We need a carrier that holds an electric motor in the open end of a drone's pod, at a fixed lean, and lets it be changed in the field workshop.

Datum: where the pod's axis meets the motor's base; x forward, y inboard, z away from the wing, in mm.

1. Pod: round inside, 32.6 across.
2. Motor axis: leans 5.5° outboard and 8.4° toward the wing.
3. Motor base: 27 across, M3 threads 4.5 deep, in pairs 16 apart (across the span) and 19 apart. Three 1.8 mm leads leave it inboard, 12.4 from its axis.
4. Pod wall: two rails end at y +11, z ±8, and stop 2.5 behind the motor's base. Two 2.2 mm screws come through them at x -11.
5. Thrust 9.3 N, torque 0.19 N m, base up to 80 °C.
6. Dust and vibration.
7. 4,000 a year.

The carrier must turn a straight pod into a leaning motor base, and stay stiff when warm. PA6-GF30 does this at 80 °C, and injection moulding gives the lean at no extra cost.

It is a cup, open to the rear and 32.5 mm across at its front, with a skirt that tapers by 1 degree so that it slides in. The disc across its front is 2.5 mm thick and stands square to the motor's axis. It stops on the ends of the pod's rails, which sets the depth. M3 x 6 screws reach 3.5 mm into the motor through 3.6 mm holes, and medium-strength thread locker keeps them from shaking loose. A 6 mm hole clears the shaft's end, and a notch 7.6 mm wide lets the leads through.

On the inboard side the skirt is cut off at y +11. Two blocks, 6.3 mm deep at the screws, end on that plane and take the screws, which clamp them to the rails. Thrust loads each screw with only 4.7 N. The torque acts across the 16 mm between them and pulls one with 12 N, which is still little for a 2.2 mm screw in PA6-GF30. A small flat on the rim keeps the gate's remnant off the sliding fit.

CAD program (CadQuery, mm):

```python
"""Motor seat mirrored.

The brief's datum lies at x 215, y 0, z 143. The cup is drawn with y outboard, and mirrored at the end so that y runs inboard.
"""

import math
import cadquery as cq

GATE_FLAT = 0.6
PILOT_D = 1.8
PYLON_Y = 218
SEAT_X, SEAT_Z, CANT = 215, 143, 10
SEAT_D, SEAT_BORE, SEAT_T, SEAT_HOLE, SKIRT_X, SKIRT_WALL, SKIRT_DRAFT = 32.5, 6, 2.5, 3.6, 198, 1.6, 1
POD_SCREW_X, POD_SCREW_DZ, SEAT_FLAT, SEAT_BLOCK = 204, 8, 11, (6.6, 4.4)
MOTOR_HOLES = ((8, 0), (-8, 0), (0, 9.5), (0, -9.5))  # M3, in pairs 16 and 19 apart
LEAD_U = -12.4
LEAD_PITCH = 2.2


def tan(degrees):
    return math.tan(math.radians(degrees))


def motor_plane():
    """A motor's seat, its x axis outboard. It leans square to its arm from the centre line, so that side thrust adds to reaction torque."""
    axis = (cq.Vector(1, 0, 0) + cq.Vector(0, SEAT_Z, -PYLON_Y).normalized() * tan(CANT)).normalized()
    return cq.Plane(cq.Vector(SEAT_X, 0, SEAT_Z), cq.Vector(0, 1, 0) - axis * axis.y, axis)


def pod_screws():
    return [(POD_SCREW_X, SEAT_Z + way * POD_SCREW_DZ) for way in (1, -1)]


def cup_section(x, radius):
    """The cup's outline at x: a circle with a flat outboard."""
    flat = radius - GATE_FLAT
    half = math.sqrt(radius**2 - flat**2)
    return (
        cq.Workplane("YZ", origin=(x, 0, SEAT_Z))
        .moveTo(flat, -half)
        .lineTo(flat, half)
        .threePointArc((-radius, 0), (flat, -half))
        .close()
        .val()
    )


def room_section(x, radius, grow):
    """The room's outline at x, grown all round; it leaves two blocks for the pod screws."""
    block_l, block_w = SEAT_BLOCK
    r = radius + grow
    flat = r - GATE_FLAT
    half = math.sqrt(r**2 - flat**2)
    near = POD_SCREW_DZ - block_w / 2 + grow
    far = POD_SCREW_DZ + block_w / 2 - grow
    end = block_l - SEAT_FLAT - grow
    corner = 1 - grow
    near_y, far_y = -math.sqrt(r**2 - near**2), -math.sqrt(r**2 - far**2)
    return (
        cq.Workplane("YZ", origin=(x, 0, SEAT_Z))
        .moveTo(flat, -half)
        .lineTo(flat, half)
        .threePointArc((0, r), (far_y, far))
        .lineTo(end - corner, far)
        .tangentArcPoint((end, far - corner), relative=False)
        .lineTo(end, near + corner)
        .tangentArcPoint((end - corner, near), relative=False)
        .lineTo(near_y, near)
        .threePointArc((-r, 0), (near_y, -near))
        .lineTo(end - corner, -near)
        .tangentArcPoint((end, -near - corner), relative=False)
        .lineTo(end, -far + corner)
        .tangentArcPoint((end - corner, -far), relative=False)
        .lineTo(far_y, -far)
        .threePointArc((0, -r), (flat, -half))
        .close()
        .val()
    )


def motor_seat():
    """A cup, drawn with y outboard, that slides into the pod; two screws clamp its flat to the pod's rails"""
    top, front_x = motor_plane(), SEAT_X + 4
    depth, inside, block_l = front_x - SKIRT_X, SEAT_D / 2 - SKIRT_WALL - 0.3, SEAT_BLOCK[0]
    draft = depth * tan(SKIRT_DRAFT)
    front = cq.Workplane("YZ", origin=(front_x, 0, 0))

    def below(offset):
        return cq.Workplane(top).workplane(offset=offset).rect(200, 200).extrude(-100)

    room = cq.Workplane(
        obj=cq.Solid.makeLoft([room_section(front_x, inside, 0), room_section(SKIRT_X, inside, draft)])
    )
    beyond_flat = (
        front.center(-(SEAT_D + SEAT_FLAT) / 2, SEAT_Z)
        .rect(SEAT_D - SEAT_FLAT, 2 * SEAT_D)
        .extrude(-depth)
    )
    room = room.union(beyond_flat).intersect(below(-SEAT_T))

    seat = cq.Workplane(
        obj=cq.Solid.makeLoft([cup_section(front_x, SEAT_D / 2), cup_section(SKIRT_X, SEAT_D / 2 - draft)])
    )
    seat = seat.intersect(below(0)).cut(room)

    def in_disc(u, v):
        point = top.toWorldCoords((u, v, -SEAT_T / 2))
        return point.y, point.z

    bore = front.pushPoints([in_disc(0, 0)]).circle(SEAT_BORE / 2).extrude(-depth)
    holes = front.pushPoints([in_disc(u, v) for u, v in MOTOR_HOLES]).circle(SEAT_HOLE / 2).extrude(-depth)
    lead_edge = LEAD_U + 1.2
    leads = (
        front.center((lead_edge - SEAT_D) / 2, SEAT_Z)
        .rect(lead_edge + SEAT_D, 2 * (LEAD_PITCH + 1.6))
        .extrude(-depth)
        .edges("|X")
        .fillet(1)
    )  # the leads pass here
    pilots = (
        cq.Workplane("XZ", origin=(0, -SEAT_FLAT, 0))
        .pushPoints(pod_screws())
        .circle(PILOT_D / 2)
        .extrude(-block_l - 1)
    )
    return seat.cut(bore).cut(holes).cut(leads).cut(pilots)


result = motor_seat().mirror("XZ")
```
